A three-finger underwater gripper has nine hinges, and one pin should serve them all. That makes 180 a year.

Every hinge is a sandwich: a middle lug with a plate on each side, both free to turn. The widest is a 12 mm lug with two plates of 3.42 mm, each 0.15 mm off the lug, so 19.14 mm over all. The plates have holes of 6.0 mm. Six of the lugs have polymer bushes, 6.04 mm in bore and 10 mm long; the other three are plain plastic with 6.0 mm holes.

The worst hinge carries 450 N across the pin, and turns through about 40 degrees at each grip. Sand and salt water get in. Technicians change fingers on the quay, so the pin must come out with simple hand tools, and it must not work loose by itself.

Strength is no issue: 450 N in double shear on a 6 mm pin is about 8 MPa. Wear and corrosion decide, so the pin is turned from 316 stainless steel, tumbled smooth and passivated.

The shank is 5.95 mm, which slides through the 6.0 mm holes and runs with 0.09 mm of play in the bushes. The bushes see 450 / (6 × 10) = 7.5 MPa, which is light for a polymer bearing.

One end has a flat head, 9 mm across and 1.5 thick. The other has a groove of 5 mm diameter and 0.75 width for a standard E-clip, which a screwdriver removes. A thread could unwind as the finger swings; a clip can't.

From head to groove is 19.34 mm, 0.2 more than the widest sandwich, so no hinge is pinched. Beyond the grip length the pin goes on for 2.5 mm, groove included, which leaves a solid collar behind the clip. The end is chamfered to find its way through three holes.

The part in build123d (millimetres):

```python
"""Finger pin."""

from build123d import *

PLATE = 3.42
FINGER_CORE = 12
FINGER_PLAY = 0.15
PIN_D = 6
PIN_GROOVE = 5
PIN_GRIP, PIN_HEAD, PIN_END = FINGER_CORE + 2 * (PLATE + FINGER_PLAY) + 0.2, (9, 1.5), 2.5


def lathe_section(points):
    """Half the section of a turned piece, from (radius, z) corners; a third number rounds that corner."""
    with BuildSketch() as sketch:
        with BuildLine():
            Polyline(*[p[:2] for p in points], close=True)
        make_face()
        for r, z, radius in (p for p in points if len(p) > 2):
            fillet(sketch.vertices().sort_by_distance((r, z, 0))[0], radius)
    return Plane.XZ * sketch.sketch


def groove(r, z, depth, width):
    """The four corners of a groove about z, in the order of rising z; depth is positive outward."""
    return [(r, z - width / 2), (r + depth, z - width / 2), (r + depth, z + width / 2), (r, z + width / 2)]


r, end = PIN_D / 2 - 0.025, -PIN_GRIP - PIN_END
with BuildPart() as piece:
    revolve(lathe_section([(0, end), (r - 0.4, end), (r, end + 0.4), *groove(r, -PIN_GRIP - 0.375, PIN_GROOVE / 2 - r, 0.75), (r, 0), (PIN_HEAD[0] / 2, 0), (PIN_HEAD[0] / 2, PIN_HEAD[1] - 0.4),
                           (PIN_HEAD[0] / 2 - 0.4, PIN_HEAD[1]), (0, PIN_HEAD[1])]), Axis.Z)

result = piece.part
```
